Please draw the lower cover of a small camera slung under a toy drone. It closes the case, supports the electronics and lets the user take out the memory card.

Datum: middle of the case on the seam, z up, lens toward -y. The fixed upper piece has a 23 x 37 mm rim with 5 mm corners. Its bosses take 1.4 x 6 mm tapping screws from below at (6.6, -5.8) and (-6, 13.7), and need 4.6 mm of each above z 0.

The video board's underside is at z -0.4. Below it hangs a card holder, 14 mm wide about y 4 and 1.7 mm deep. The card is 11 mm wide, lies between z -0.7 and -1.7, and ends flush with the side at x -11.5; it is pushed to release. The lens block is 8 x 8 mm, y -13.6 to -10.1, with a 7 mm barrel forward.

The floor is at z -22 when landed. The board gives off about 0.7 W. 100,000 a year.

ABS, injection moulded with a 1.1 mm wall, gives a stiff cover 7 mm deep. That leaves 15 mm to the floor, and 3 mm rounded lower edges slide over small obstacles.

Two screw wells rise to z -0.4 and carry the board. The screw heads seat 1 mm below that, deep inside the wells, so 6 mm screws reach 4.6 mm above the seam. The wells stand just ahead of and behind the card holder. At 5.4 mm across, the rear one would reach y 11.0, where the holder ends, and its draft would run 0.02 mm into the holder. Both wells are therefore 5 mm across at the top, which leaves a gap of nearly 0.2 mm there and a 1 mm wall round the screw heads.

The card's notch is 11.8 mm wide and 2.4 mm deep, and cuts down from the seam. It therefore needs no sliding core, and a fingernail can push the card to release it.

A pocket at the front holds the lower 1.2 mm of the lens block, and half of a 7.2 mm hole clears the barrel. Three slots, 6 x 1.4 mm, let heat out under the video board. They face down, where the user seldom sees them.

CAD program (build123d, mm):

```python
"""Camera bottom."""

import math
from build123d import *

WALL = 0.9
DRAFT = 0.6  # degrees, on bosses and ribs
SMALL_CLEAR = 1.6
SMALL_SINK = 3
PLAY = 0.2  # on the widths of the lens block and the diameter of its barrel
CASE_W = 23
CASE_L = 37
CASE_H = 14
CASE_CORNER = 5
CASE_EDGE = 3
CASE_DRAFT = 1
CASE_WALL = 1.1
CASE_SCREWS = [(6.6, -5.8), (-6, 13.7)]  # ahead of and behind the card's holder
VIDEO_Y = 4
VIDEO_Z = -0.4
CARD_Y = 4
CARD_W = 11
CARD_SLOT = 2.4
EYE_D, EYE_L, SENSOR_W, SENSOR_L, SENSOR_Y = 7, 5.6, 8, 3.5, -13.6
LOW = (Align.CENTER, Align.CENTER, Align.MIN)
HIGH = (Align.CENTER, Align.CENTER, Align.MAX)
TAPER = math.tan(math.radians(DRAFT))


def boss(d, free, root):
    """A drafted post, d across at its free end."""
    return Solid.make_cone(d / 2, d / 2 + abs(root - free) * TAPER, abs(root - free), Plane((0, 0, free), z_dir=(0, 0, math.copysign(1, root - free))))


def rod(d, z0, z1):
    return Solid.make_cylinder(d / 2, abs(z1 - z0), Plane((0, 0, min(z0, z1))))


def rib(length, thick, free, root):
    """A drafted rib along x, so thick at its free edge."""
    grow = 2 * abs(root - free) * TAPER
    return Solid.make_loft([Wire.make_rect(length + more, thick + more, Plane.XY.offset(z)) for z, more in ((free, 0), (root, grow))], ruled=True)


def case_body(side, wall):
    """Half of the camera's case above (1) or below (-1) its seam; with wall, the room inside."""
    with BuildPart() as body:
        with BuildSketch():
            RectangleRounded(CASE_W - 2 * wall, CASE_L - 2 * wall, CASE_CORNER - wall)
        extrude(amount=side * (CASE_H / 2 - wall), taper=CASE_DRAFT)
        edge = (CASE_EDGE if side < 0 else 1.8) - wall
        fillet(body.edges().group_by(Axis.Z)[-1 if side > 0 else 0], edge)
    return body.part


def case_half(side):
    with BuildPart() as half:
        add(case_body(side, 0))
        add(case_body(side, CASE_WALL), mode=Mode.SUBTRACT)
        root = side * (CASE_H - CASE_WALL) / 2
        with Locations((0, SENSOR_Y + SENSOR_L / 2)):  # pocket for the lens module
            add(rib(SENSOR_W + PLAY + 2 * CASE_WALL, SENSOR_L + PLAY + 2 * CASE_WALL, side * (SENSOR_W / 2 - 1.2), root).cut(
                Solid.make_box(SENSOR_W + PLAY, SENSOR_L + PLAY, SENSOR_W, Plane((-(SENSOR_W + PLAY) / 2, -(SENSOR_L + PLAY) / 2, -SENSOR_W / 2))),
                boss(SENSOR_L - 0.8, side * (CASE_H / 2 - CASE_WALL), 0).moved(Location((2, 0))), boss(SENSOR_L - 0.8, side * (CASE_H / 2 - CASE_WALL), 0).moved(Location((-2, 0)))))
        with Locations(Location((0, SENSOR_Y + 0.5, 0), (90, 0, 0))):
            Cylinder((EYE_D + PLAY) / 2, 2 * EYE_L, align=LOW, mode=Mode.SUBTRACT)
    return half.part


def card_notch():
    with BuildPart() as notch:
        with Locations((-CASE_W / 2, CARD_Y)):
            Box(3 * CASE_WALL, CARD_W + 0.8, CARD_SLOT, align=HIGH)
    return notch.part


with BuildPart() as bottom:
    add(case_half(-1))
    with Locations(*CASE_SCREWS):
        add(boss(SMALL_SINK + 2, VIDEO_Z, CASE_WALL - CASE_H / 2 - 0.1))  # slim enough to clear the card's holder
        add(boss(SMALL_SINK, VIDEO_Z - 1, -CASE_H).fuse(rod(SMALL_CLEAR, VIDEO_Z - 1, 0)), mode=Mode.SUBTRACT)
    with BuildSketch(Plane.XY.offset(-CASE_H / 2)):  # vents
        with Locations((0, VIDEO_Y)):
            with GridLocations(0, 3.4, 1, 3):
                SlotOverall(6, 1.4)
    extrude(amount=2 * WALL, mode=Mode.SUBTRACT)
    add(card_notch(), mode=Mode.SUBTRACT)

result = bottom.part
```
